Spare loops of welding cable and air hose hang on a round steel rod at the end of a seam welder. Design the piece that holds this rod square to the machine's upright 12 mm end plate. The rod is 22 mm in diameter and reaches 252 mm from the plate; take 150 N at its tip as the worst load. Two M8 threads in the plate lie level with the rod's axis, 38 mm to either side. The workshop is dry but dusty, and 20 are needed each year.

The load tries to tip the rod downward with 150 N × 252 mm = 38 N m. The block must hold the rod over some length and pass this moment to two screws that lie level with it.

A piece of S235 flat bar, 110 × 56 × 30 mm, is sawn and drilled. It tips about its lower edge, 28 mm under the screws, so they share 38 N m / 28 mm = 1350 N. That is little for two M8. A lower block would raise this pull in proportion.

The 30 mm thickness gives the rod a long seat. Its hole is 22.2 mm and goes right through, so the rod slides in and can be welded. The screw holes are 9 mm, and 17 mm of steel remains outside their centres at each end. Zinc plating after welding protects block and rod together.

The model, in build123d:

```python
"""Hanger block, drawn lying on the face that meets the end plate: Z runs out along the rod, and Y points up on the machine."""

from build123d import *

HANGER_SCREW_Y = 38
HANGER_ROD = (22, 250)
CLEAR = {3: 3.4, 4: 4.5, 5: 5.5, 6: 6.6, 8: 9, 10: 11, 12: 13.5, 16: 17.5}
UP = (0, 0, 1)
HANGING = (Align.CENTER, Align.CENTER, Align.MAX)
CUT, BOTH = Mode.SUBTRACT, (-1, 1)


def span(ends):
    return ends[1] - ends[0]


def about(width, centre=0):
    return centre - width / 2, centre + width / 2


def at(point, way=UP, x=None):
    """A place whose Z axis points along way."""
    return Location(Plane(origin=point, z_dir=way, x_dir=x))


def outline(*points):
    """A closed outline; a third number rounds that corner."""
    with BuildSketch() as sketch:
        Polygon(*[p[:2] for p in points], align=None)
        for p in points:
            if len(p) == 3:
                fillet(sketch.vertices().sort_by_distance((p[0], p[1], 0))[0], p[2])
    return sketch.sketch


def oblong(xs, ys, r=0):
    return outline(*[(x, y, r) if r else (x, y) for x, y in ((xs[0], ys[0]), (xs[1], ys[0]), (xs[1], ys[1]), (xs[0], ys[1]))])


def block(xs, ys, zs, r=0, mode=Mode.ADD):
    extrude(Plane.XY.offset(zs[0]) * oblong(xs, ys, r), span(zs), mode=mode)


def holes(d, points, depth, way=UP):
    """Holes into the face that looks along way."""
    with Locations(*[at(p, way) for p in points]):
        Cylinder(d / 2, depth, align=HANGING, mode=CUT)


with BuildPart() as p:
    block(about(110), about(56), (0, 30))
    holes(CLEAR[8], [(s * HANGER_SCREW_Y, 0, 30) for s in BOTH], 30)
    holes(HANGER_ROD[0] + 0.2, [(0, 0, 30)], 30)

result = p.part
```
